A finger's middle link is made as two halves that are joined for good; this is the half nearer the palm. Origin at the centre of its joint's pin, x toward the fingertip, z out of the back of the finger.

The 3 mm pin is held in the previous link's fork, which is 7.4 mm wide with cheeks of 6.7 mm radius. With the finger straight, the fork's floor stands 5.25 mm behind the pin above the axis, and slopes to 7.6 mm behind at 7.1 mm below it. The joint bends from 0 to 90° and must stop at both ends.

The other half meets yours at x = 11, where it is 14.6 mm across. A key of 4 × 8 × 2.4 mm (x, y, z), centred on that plane 0.5 mm above the axis, lines them up. Two 0.8 mm lines run through, 3.9 mm above the axis and 2.8 mm below; the lower pulls 47 N. We need ten a year.

The half is printed in ABS, standing on the plane where the two meet. That face comes out flat for an acetone bond, and the part hardly widens toward the joint, so it needs little or no support.

A tongue 6.8 mm wide has 0.3 mm a side in the fork. Its hole is drilled to 3.3 mm to turn freely on the pin. The tongue's square back ends 5.15 mm behind the pin and meets the fork's floor after 0.1 mm, which stops the finger when straight. Underneath, a nose of 4.75 mm radius swings clear until the underside meets the floor's slope at 90°.

A slot 2.6 mm wide runs round a drum 5.9 mm high, which keeps both lines off the pin as the joint bends. The full body starts 7.1 mm ahead of the pin, 0.4 mm clear of the cheeks. The key's pocket has 0.2 mm of play all round.

CAD program (CadQuery, mm):

```python
"""Little second rear."""

import math
import cadquery as cq

LENGTH, SEAM = 20.5, 11  # from pin to pin; from the first pin to the seam
NEAR, FAR = 15 / 2, 13.4 / 2  # radius of the link at each pin
TONGUE, OVER, UNDER = 6.8, 3.9, 2.8  # width of the tongue; height of the opening line and depth of the closing line
PLAY_BACK, NOSE_GAP = 0.1, 0.5  # from the end of the fork to its square back, and to its round nose
REACH, SHOULDER_IN = 0.7, 0.4  # depth of a fork past its pin, in radii; shoulder inside the radius
PIN_FREE = 3.3  # filament pin's hole in the tongue
CHANNEL_D = 2
PALM_CHANNEL_D = 2.4
LINE_SLOT, SLOT_BACK, DRUM_GAP = 2.6, 0.4, (0.6, 0.2)  # slot in each tongue, round a drum that keeps the levers of the opening and the closing line
KEY, KEY_PLAY, KEY_UP = (4, 8, 2.4), 0.4, 0.5  # key that lines up two bonded halves or a cover
EDGE = 0.3


def tongue_profile(r, root, top):
    """Square at the back, where it stops the joint when straight, and round underneath."""
    stop, nose = REACH * r - PLAY_BACK, REACH * r - NOSE_GAP
    middle = nose * math.sqrt(0.5)
    return (
        cq.Workplane("XZ")
        .moveTo(0, -nose)
        .lineTo(r - SHOULDER_IN, -r)
        .lineTo(root, -r)
        .lineTo(root, top)
        .lineTo(-stop, top)
        .lineTo(-stop, r / 2)
        .lineTo(-nose, 0)
        .threePointArc((-middle, -middle), (0, -nose))
        .close()
    )


# Round skin, from the first pin along +x, up to the seam
skin = [(-NEAR, -NEAR), (0, -NEAR), (SEAM, 0.2 - NEAR), (LENGTH, -FAR), (LENGTH + FAR, 0.5 - FAR)]
half = (
    cq.Workplane("XZ")
    .spline(skin)
    .lineTo(LENGTH + FAR, 0)
    .lineTo(-NEAR, 0)
    .close()
    .revolve(360, (0, 0), (1, 0))
)
beyond = cq.Workplane("YZ", origin=(SEAM, 0, 0)).rect(4 * NEAR, 4 * NEAR).extrude(LENGTH)
half = half.cut(beyond).faces(">X").edges().chamfer(EDGE)

# Tongue
flank = (
    cq.Workplane("XY")
    .box(3 * NEAR, 4 * NEAR, 3 * NEAR, centered=(False, True, True))
    .translate((NEAR - SHOULDER_IN - 3 * NEAR, 0, 0))
)
tongue = tongue_profile(NEAR, 2 * NEAR, 2 * NEAR).extrude(TONGUE / 2, both=True)
half = half.cut(flank.cut(tongue))

# Line slot
back = UNDER + SLOT_BACK
ceiling = OVER + PALM_CHANNEL_D / 2 + 0.1
top, bottom = OVER - DRUM_GAP[0], DRUM_GAP[1] - UNDER
slot = (
    cq.Workplane("XY")
    .box(3 * NEAR, LINE_SLOT, 3 * NEAR, centered=(False, True, False))
    .translate((back - 3 * NEAR, 0, ceiling - 3 * NEAR))
)
# the drum, and its root
drum = (
    cq.Workplane("XZ")
    .center(0, (top + bottom) / 2)
    .circle((top - bottom) / 2)
    .extrude(LINE_SLOT, both=True)
)
root = (
    cq.Workplane("XY")
    .box(NEAR, 2 * LINE_SLOT, top - bottom - PALM_CHANNEL_D, centered=(False, True, True))
    .translate((0, 0, (top + bottom) / 2))
)
half = half.cut(slot.cut(drum).cut(root))

# Pin hole
half = half.cut(cq.Workplane("XZ").circle(PIN_FREE / 2).extrude(TONGUE / 2 + 1, both=True))

# Channels of the opening and the closing line
channels = (
    cq.Workplane("YZ", origin=(back - 0.6, 0, 0))
    .pushPoints([(0, OVER), (0, -UNDER)])
    .circle(CHANNEL_D / 2)
    .extrude(SEAM)
)
half = half.cut(channels)

# Key pocket
pocket = cq.Workplane("XY").box(*(size + KEY_PLAY for size in KEY)).translate((SEAM, 0, KEY_UP))
result = half.cut(pocket)
```
